Before the soft body of a mains plug is moulded, its wired core needs something that keeps cores and stray strands away from the outer surface.

- Datum: the plug's face, midway between the power pins, y toward earth. The body is 49 x 45 mm and 20 mm deep. Its back has a label recess of 22 x 14 mm, 0.3 mm deep, centred at y 10. In it, at x 4 mm to either side, two 1.5 mm pins of the mould hold the cap down.
- The cores reach 17.2 mm deep.
- The rigid base's flange has its back 3.7 mm deep. It has a slot in each flank at y 8, 5.6 mm wide, x 18.7 to 20.6 mm, with a ledge facing forward 2.7 mm deep that reaches out to x 21.4.
- A 7.8 mm cable enters opposite earth, its axis 10 mm deep.
- Hot PVC comes in at about 20 MPa and must reach every terminal.
- Fitted by hand, without tools or screws.
- 200,000 a year.

No thin cover this wide can stand 20 MPa on one side only, so I let the melt in. The cap is an open cage: a roof and walls of 1.2 mm, with arches on all four sides and eight holes of 3.5 mm through the roof. Pressure then acts on both faces. The roof's inside is 17.3 mm deep, just clear of the cores, and its outside at 18.5 mm leaves 1.5 mm for the skin, or 1.2 mm under the label recess. The roof has no holes where the mould's two pins press, so it closes the holes that they leave in the skin.

The arch toward the cable is 13 mm wide and runs to 15 mm deep, so the 7.8 mm jacket passes without being threaded.

The side arches also free two legs, 5 mm wide and about 12 mm long, that end in hooks. Each bends 0.4 mm to pass its slot, a strain of 1.5 x 1.2 x 0.4 / 12.4² = 0.5%. PA6 with 30% glass takes that, and stays stiff in the hot melt. The hooks catch on the base's ledges with 0.1 mm of play. Short ribs stiffen the roof near the cable.

CAD program (FreeCAD, mm):

```python
"""Plug cap."""

import math
import FreeCAD as App
import Part
from FreeCAD import Vector

FINE_DRAFT = 0.5
SHUT_DRAFT = 3
PLAY = 0.1
BARB = 0.5
BARB_DRAFT = 30
PLUG_W = 49
PLUG_FOOT = -12.5
FLANK_R = 37
CROWN_R = 16
CORNER_R = 6
PLATE_H = 3.7
CAP_IN, CAP_H, CAP_WALL, CAP_R, CAP_DRAFT = 3, 18.5, 1.2, 3, 1
HOOK_Y, HOOK_W, HOOK_L, CATCH_Z = 8, 5, 1.2, -2.6
ARCH_W, ARCH_H, SIDE_ARCHES = 13, 15, (5, 9)  # the openings in the cap's wall; those in its flanks lie before and behind the hooks
ROOF_RIB_Y, ROOF_RIB_H = -4, 4
FLOW_D, FLOW_HOLES = 3.5, [(3.5, -3.5), (11, -1), (15.5, 6), (8.5, 19)]  # through its roof, on both sides, away from the crimps


def plug_outline(inset, z):
    """Straight along the cable's side, with two flanks that meet in a round crown."""
    x, foot, r = PLUG_W / 2 - inset, PLUG_FOOT + inset, FLANK_R - inset
    corner = CORNER_R - inset
    corner_mid = corner * (1 - math.sqrt(0.5))
    # each flank runs into the crown on the line through their centres
    flank_x, reach = PLUG_W / 2 - FLANK_R, FLANK_R - CROWN_R
    crown_x = flank_x - r * flank_x / reach
    crown_y = r * math.sqrt(reach**2 - flank_x**2) / reach
    crown_top = math.sqrt(reach**2 - flank_x**2) + r - reach
    half_angle = math.acos(-flank_x / reach) / 2
    mid_x, mid_y = flank_x + r * math.cos(half_angle), r * math.sin(half_angle)

    def line(*points):
        return Part.LineSegment(*[Vector(px, py, z) for px, py in points]).toShape()

    def arc(*points):
        return Part.Arc(*[Vector(px, py, z) for px, py in points]).toShape()

    return Part.Wire([
        line((-x + corner, foot), (x - corner, foot)),
        arc((x - corner, foot), (x - corner_mid, foot + corner_mid), (x, foot + corner)),
        line((x, foot + corner), (x, 0)),
        arc((x, 0), (mid_x, mid_y), (crown_x, crown_y)),
        arc((crown_x, crown_y), (0, crown_top), (-crown_x, crown_y)),
        arc((-crown_x, crown_y), (-mid_x, mid_y), (-x, 0)),
        line((-x, 0), (-x, foot + corner)),
        arc((-x, foot + corner), (-x + corner_mid, foot + corner_mid), (-x + corner, foot)),
    ])


def hook_band(outer, inner, z, height):
    """A short piece of each flank, between two insets: the place of the cap's hooks."""
    place = Part.makeBox(PLUG_W, HOOK_W, height, Vector(-PLUG_W / 2, HOOK_Y - HOOK_W / 2, z))
    up = Vector(0, 0, height)
    outside = Part.Face(plug_outline(outer, z)).extrude(up)
    inside = Part.Face(plug_outline(inner, z)).extrude(up)
    return outside.cut(inside).common(place)


def rectangle(width, depth, centre):
    x, y = width / 2, depth / 2
    corners = [(-x, -y), (x, -y), (x, y), (-x, y), (-x, -y)]
    return Part.makePolygon([centre + Vector(px, py, 0) for px, py in corners])


def tapered_block(width, depth, height, draft, origin):
    """A block that hangs down from its origin and narrows by the draft."""
    inset = height * math.tan(math.radians(draft))
    top = rectangle(width, depth, origin)
    bottom = rectangle(width - 2 * inset, depth - 2 * inset, origin - Vector(0, 0, height))
    return Part.makeLoft([top, bottom], True, True)


def cap_dome(wall=0):
    height = CAP_H - wall - PLATE_H
    inset = CAP_IN + wall
    rim = plug_outline(inset, -PLATE_H)
    roof = plug_outline(inset + height * math.tan(math.radians(CAP_DRAFT)), -PLATE_H - height)
    dome = Part.makeLoft([rim, roof], True)
    roof_face = min(dome.Faces, key=lambda face: face.CenterOfMass.z)
    return dome.makeFillet(CAP_R - wall, roof_face.Edges)


def cap_arches():
    """The openings in the cap's wall: for the cable, for the melt, and to free the hooks."""
    arches = []
    for y, width, depth in ((HOOK_Y, ARCH_W, PLUG_W),
                            (HOOK_Y - (HOOK_W + SIDE_ARCHES[0]) / 2, PLUG_W, SIDE_ARCHES[0]),
                            (HOOK_Y + (HOOK_W + SIDE_ARCHES[1]) / 2, PLUG_W, SIDE_ARCHES[1])):
        arches.append(tapered_block(width, depth, ARCH_H - PLATE_H, SHUT_DRAFT, Vector(0, y, -PLATE_H)))
    return arches[0].multiFuse(arches[1:])


def make_plug_cap():
    """An open cage that snaps into the base and keeps stray strands from the surface. The melt fills it, so that it bears no pressure."""
    barb_inset = CAP_IN - BARB
    barbs = Part.makeLoft([
        plug_outline(barb_inset, CATCH_Z),
        plug_outline(barb_inset + HOOK_L * math.tan(math.radians(BARB_DRAFT)), CATCH_Z + HOOK_L),
    ], True).common(hook_band(0, CAP_IN + CAP_WALL, -PLATE_H, PLATE_H))
    hooks = barbs.fuse(hook_band(CAP_IN, CAP_IN + CAP_WALL, -PLATE_H, PLATE_H + CATCH_Z))
    cage = cap_dome().cut(cap_dome(CAP_WALL)).cut(cap_arches())

    rib_l = (PLUG_W - 2 * CAP_IN - CAP_WALL - ARCH_W) / 2
    rib = tapered_block(
        rib_l, CAP_WALL - 2 * PLAY, ROOF_RIB_H, -FINE_DRAFT,
        Vector((ARCH_W + rib_l) / 2, ROOF_RIB_Y, CAP_WALL - CAP_H + ROOF_RIB_H),
    )
    ribs = rib.fuse(rib.mirror(Vector(0, 0, 0), Vector(1, 0, 0))).common(cap_dome())

    flow_holes = [
        Part.makeCylinder(FLOW_D / 2, CAP_H + 1, Vector(side * x, y, -CAP_H - 1))
        for x, y in FLOW_HOLES for side in (-1, 1)
    ]
    return hooks.fuse(cage).fuse(ribs).cut(flow_holes).removeSplitter()


result = make_plug_cap()
Part.show(result)
```
